Two small levers in an indoor switch box, one on a steel wall and one inside the cover, each need a seat that holds the return spring and limits the swing, so 4,000 are made a year. Measured from the lever's pivot, the spring's centre line lies 15 mm out along the arm; the spring is 6 mm across with a 4.6 mm bore, reaches from 4 mm above the pivot to 14 mm below it, and pushes the arm up with 11 N. The lever is 3 mm thick, its mid-plane is 3.2 mm off the sheet and its arm ends 24 mm out on the cover, but on the wall it runs on into the latch's nose, 49 mm out; at rest its back edge stands 16 mm above the pivot, and its stroke must end when the nib that it carries inside the spring comes down to 8.5 mm below the pivot. The nib's lowest corner is then 14.2 mm out along the arm on the cover's lever and 15.5 mm out on the wall's.

The spring pushes the lever one way and its seat the other. I put the spring's seat and the lever's rest in one piece, so the 11 N closes almost entirely within it. It is laser-cut from 1.5 mm S355, folded once, spot-welded by its 14 mm wide foot and powder-coated afterwards.

The upright's edge, 16 mm above the pivot, is the rest. From there a bridge crosses the lever 7 mm off the sheet, which clears the lever by 2.3 mm and the spring by 0.8 mm. The far leg comes back down to the sheet and carries the spring's end.

A nib 5.5 mm long points up into the spring. The lever's nib swings towards the pivot as it comes down, so I set the middle of the seat's sheet 14.3 mm out from the pivot, 0.7 mm short of the spring's centre line. At 3 x 1.5 mm the seat's nib then has its farthest corner 2.1 mm from that line, so it enters the 4.6 mm bore with 0.2 mm to spare, or 0.1 mm once it has 0.08 mm of powder on each face, and keeps the spring in place. Its tip, 8.5 mm below the pivot, also meets the lever's own nib and ends the stroke. The sheet reaches from 13.55 to 15.05 mm out, so the cover's lever lands on it with its lowest corner. On the wall that corner passes 0.5 mm outside, and the underside of the lever's 3 mm wide nib lands on the sheet's outer edge instead. That lets the corner down 0.06 mm further, which is less than the laser cut's own ±0.1 mm.

CAD program (CadQuery, mm):

```python
"""Spring seat. Its nib seats the spring and ends the lever's stroke; its upper arm is the lever's rest.

x runs out along the lever's arm, from the middle of the upright sheet, 14.3 mm out from the pivot.
y runs up from the pivot's height, and z off the sheet that the foot is welded to.
"""

import cadquery as cq

T = 1.5
PLATE = 3
FLANGE = 14  # spot-welded laps
LEVER_Z = 3.2
SPRING_BASE = -14
LEVER_BACK = 16
NIB = 5.5


def plate(y0, y1, z0, z1, r):
    """An upright sheet, centred on the YZ plane, with its corners rounded."""
    return (
        cq.Workplane("YZ")
        .center((y0 + y1) / 2, (z0 + z1) / 2)
        .rect(y1 - y0, z1 - z0)
        .extrude(T / 2, both=True)
        .edges("|X")
        .fillet(r)
    )


level = LEVER_Z

low, high, top = level - PLATE / 2, level + PLATE / 2, level + 10.8

# bent flange, inside radius T
flange = (
    cq.Workplane("XZ", origin=(0, LEVER_BACK, 0))
    .moveTo(16, 0)
    .lineTo(1.5 * T, 0)
    .tangentArcPoint((-T / 2, 2 * T), relative=False)
    .lineTo(-T / 2, top)
    .lineTo(T / 2, top)
    .lineTo(T / 2, 2 * T)
    .tangentArcPoint((1.5 * T, T), relative=False)
    .lineTo(16, T)
    .close()
    .extrude(-FLANGE)
)

result = (
    flange
    .union(plate(SPRING_BASE - 6, LEVER_BACK + 2, top - 7, top, 0.8))
    .union(plate(SPRING_BASE - 6, SPRING_BASE, 0, top, 0.8))
    .union(plate(SPRING_BASE - 2, SPRING_BASE + NIB, low, high, 0.8))
)
```
